The case of a car wash arm's breakaway joint tips on two pins, and a bearing block on each side holds it to its pin with 4.6 kN along the case, rising to 5.5 kN when the leg is struck. From the pin's axis, a cover plate lies 27 mm behind and a cam begins 14.5 mm ahead; across, the block has the space from 30.2 to 46 mm off the joint's centreline, inside a case 92 mm wide with inside corners of 4 mm radius, and takes a bush 18 mm in outside diameter whose pin has a head 20 mm wide and 2.5 mm thick on the outer side. Two M8 bolts pass lengthwise 36 mm to each side of the pin, an M6 screw from the cover plate enters 16 mm to one side, and an 8 mm sensor passes 16 mm to the other, all of them 37.7 mm off the centreline; 400 a year, in damp.

A block of aluminium 6061-T6, 88 × 15 × 40 mm, fills the space with 0.8 mm to spare at the case wall and 1.5 mm at the cam. In the case's round corners square edges would have only 0.2 mm, which the bolts' play of 0.5 mm in their 9 mm holes can use up. So the two outer edges that run along the case have a 1 mm chamfer, which leaves 0.6 mm there. It is sawn from flat bar; only the bush's seat is bored to a fit, and the other holes are drilled in a jig.

The pin sits off centre, 13 mm from the front and 27 mm from the back. The load presses the pin toward the back, so most of the metal stands there. Taken as a beam between the bolts, the block sees at most 2.75 kN × 36 mm = 99 N m, or about 56 MPa at the bored section.

A 21 mm counterbore, 3 mm deep, sinks the pin's head below the surface, so that it can't scrape the case. The sensor gets an 8.5 mm hole and the screw an M6 thread 15 mm deep.

CAD program (build123d, mm):

```python
"""Knuckle cheek. Its origin is on the pin, in the middle of the bar."""

from build123d import *

PITCH = {3: 0.5, 4: 0.7, 5: 0.8, 6: 1, 8: 1.25, 10: 1.5, 12: 1.75, 14: 2, 16: 2}  # metric coarse
CLEAR = {3: 3.2, 4: 4.5, 5: 5.5, 6: 6.6, 8: 9, 10: 11, 12: 13.5, 14: 15.5, 16: 18}
SOCKET_FACE = 13
PIN_HEAD = (20, 2.5)
PIN_BUSH = (18, 12)
ROLLER_W = 12
JOWL = (88, 15, 40)  # a cheek of the case
JOWL_HOLES = 16
JOWL_TAP = (15, 18)
CASE_BOLT_X = 36
CASE_START = SOCKET_FACE - JOWL[2]
CRASH_D = 8
UP = (Align.CENTER, Align.CENTER, Align.MIN)
CUT = Mode.SUBTRACT
X, Y, Z = Vector(1, 0, 0), Vector(0, 1, 0), Vector(0, 0, 1)


def at(origin, z=Z, x=None, y=None):
    """A place: its origin, its z, and its x or y."""
    x = y.cross(z) if y is not None else x if x is not None else Y if abs(z.X) > 0.5 else X
    return Plane(origin, x_dir=x, z_dir=z).location


def rod(d, z0, z1, mode=Mode.ADD):
    with Locations((0, 0, z0)):
        Cylinder(d / 2, z1 - z0, align=UP, mode=mode)


def slab(w, h, z0, z1, mode=Mode.ADD):
    with Locations((0, 0, z0)):
        Box(w, h, z1 - z0, align=UP, mode=mode)


half = JOWL[1] / 2
with BuildPart() as cheek:
    slab(*JOWL[:2], CASE_START, SOCKET_FACE)
    chamfer(cheek.edges().filter_by(Axis.Z).group_by(Axis.Y)[-1], 1)  # the outer edges clear the case's round corners
    with Locations(at((0, 0, 0), Y)):
        rod(PIN_BUSH[0], -half, half, CUT)  # H7
        rod(PIN_HEAD[0] + 1, ROLLER_W - half, half, CUT)
    with GridLocations(2 * CASE_BOLT_X, 1, 2, 1):
        rod(CLEAR[8], CASE_START, SOCKET_FACE, CUT)
    with Locations((-JOWL_HOLES, 0)):
        rod(CRASH_D + 0.5, CASE_START, SOCKET_FACE, CUT)
    with Locations((JOWL_HOLES, 0, CASE_START)):
        rod(6, 0, JOWL_TAP[0], CUT)
        rod(6 - PITCH[6], 0, JOWL_TAP[1], CUT)

result = cheek.part
```
